At the back of a robot, four distance sensors and a removable skin need something to hold on to below the middle deck. Measured from the robot's centre line, the wheel axle and the floor, the deck's underside is at z = 153 mm, with M4 threads at x = ±100, y = 282. The sensors have M16 × 1 threads and 24 mm nuts, weigh 30 g each, and look rearward at x = ±25 and ±60, z = 122, from a face at y = 300. The skin brings 12 mm magnets to that face at x = ±95, z = 113 and 137, with a 6 mm locating peg midway between each pair. Pulling the skin off may take 100 N. Indoor use; 200 a year.

Because the skin's magnets must cling to the part itself, it has to be steel; aluminium would need extra plates. One 2 mm S235 sheet with a single bend does both jobs. The top leaf is 28 mm deep and lies under the deck, and the upright leaf hangs down to z = 98 with its outer face at y = 300.

At 224 mm wide it backs both magnet pairs fully and leaves 12 mm beyond the screws. The sensor holes are 16.3 mm, and their 35 mm spacing on each side lets the nuts turn. The peg holes are 6.5 mm, so the pegs find them easily while the magnets do the holding.

All holes are laser cut in the flat, which suits 200 a year. The piece is then bent, tumbled and zinc plated.

CAD program (CadQuery, mm):

```python
"""Rear bracket."""

import cadquery as cq

END_MAGNET_Y, END_MAGNET_X, END_MAGNET_ZS = 300, 95, (113, 137)
PEG_D = 6
END_PEG_Z = sum(END_MAGNET_ZS) / 2
DECK_Z = 153
REAR_BRACKET_SCREWS = [(x, 282) for x in (-100, 100)]
SONAR_XS = (-60, -25, 25, 60)
SONAR_Z = 122
PANEL_HOLE = 16.3
CLEAR = {2.5: 2.9, 3: 3.4, 4: 4.5, 5: 5.5, 6: 6.6, 8: 9}
SHEET = 2

# The bent sheet: inside radius SHEET, outside radius 2 * SHEET
bracket = (
    cq.Workplane("YZ")
    .polyline([
        (END_MAGNET_Y, 98),
        (END_MAGNET_Y, DECK_Z),
        (END_MAGNET_Y - 28, DECK_Z),
        (END_MAGNET_Y - 28, DECK_Z - SHEET),
        (END_MAGNET_Y - SHEET, DECK_Z - SHEET),
        (END_MAGNET_Y - SHEET, 98),
    ])
    .close()
    .extrude(112, both=True)
    .edges(cq.selectors.NearestToPointSelector((0, END_MAGNET_Y - SHEET, DECK_Z - SHEET)))
    .fillet(SHEET)
    .edges(cq.selectors.NearestToPointSelector((0, END_MAGNET_Y, DECK_Z)))
    .fillet(2 * SHEET)
)

# Screw holes in the top flange
bracket = (
    bracket.copyWorkplane(cq.Workplane("XY", origin=(0, 0, DECK_Z)))
    .pushPoints(REAR_BRACKET_SCREWS)
    .circle(CLEAR[4] / 2)
    .cutBlind(-SHEET)
)

# Sonar and peg holes in the upright face
bracket = (
    bracket.copyWorkplane(cq.Workplane("XZ", origin=(0, END_MAGNET_Y, 0)))
    .pushPoints([(x, SONAR_Z) for x in SONAR_XS])
    .circle(PANEL_HOLE / 2)
    .pushPoints([(s * END_MAGNET_X, END_PEG_Z) for s in (-1, 1)])
    .circle((PEG_D + 0.5) / 2)
    .cutBlind(SHEET)
)

result = bracket
```
